Nine M8 screws of class 12.9 hold a robot's elbow, a casting of aluminium A356, to the carrier of its reducer. Their heads would sink into the casting. Design what goes under them.

- The heads, 13 mm across and 8 high, stand in a round recess 70 mm across and 15 deep, on a 54 mm circle.
- A motor spigot, fitted later, fills the outer 3 mm of the recess.
- In the middle of the floor lies a shaft seal, 38 mm outside and flush with it. It must not creep out.
- A gear hub of 28 mm turns through the seal.
- Clamping force about 29 kN a screw, inside a sealed room.
- Quantity: 600 a year.

Bare, a head would press 29 kN on π/4 × (13² − 9²) = 69 mm², or 420 MPa. The casting yields near 200.

One ring under all nine heads shares the floor out evenly. It is 69.2 mm across, and bears on about 2,050 mm² outside the seal, or 228 mm² a screw: some 130 MPa on average. Separate washers would have less area, and nine pieces could go missing.

The recess leaves 15 − 3 − 8 = 4 mm for the thickness. I take 3 mm, so the heads clear the motor's spigot by 1 mm. C45 resists the heads' own pressure better than mild steel. The ring is laser cut, tumbled and blackened, and needs no machining.

Its 33 mm bore overlaps the seal's rim by 2.5 mm all round and so keeps it in, while the turning hub has 2.5 mm of air.

The model, in OpenSCAD:

```openscad
// J3 pressure ring.

$fn = 180;

eps = 0.01;

motor_pilot = 70;
carrier_circle = 54;
carrier_screws = 9;
carrier_clear = 9;  // M8, ISO 273
seal_outside = 38;

ring_d = motor_pilot - 0.8;
bore_d = seal_outside - 5;
thick = 3;

module circle_of(count, diameter, start = 0) {
    for (k = [0 : count - 1])
        rotate([0, 0, start + 360 * k / count])
            translate([diameter / 2, 0, 0])
                children();
}

// spreads the load of the carrier screws' heads on the aluminium, and keeps the seal in
module pressure_ring() {
    difference() {
        cylinder(d = ring_d, h = thick);

        translate([0, 0, -eps])
            cylinder(d = bore_d, h = thick + 2 * eps);

        circle_of(carrier_screws, carrier_circle, 90)
            translate([0, 0, -eps])
                cylinder(d = carrier_clear, h = thick + 2 * eps);
    }
}

pressure_ring();
```
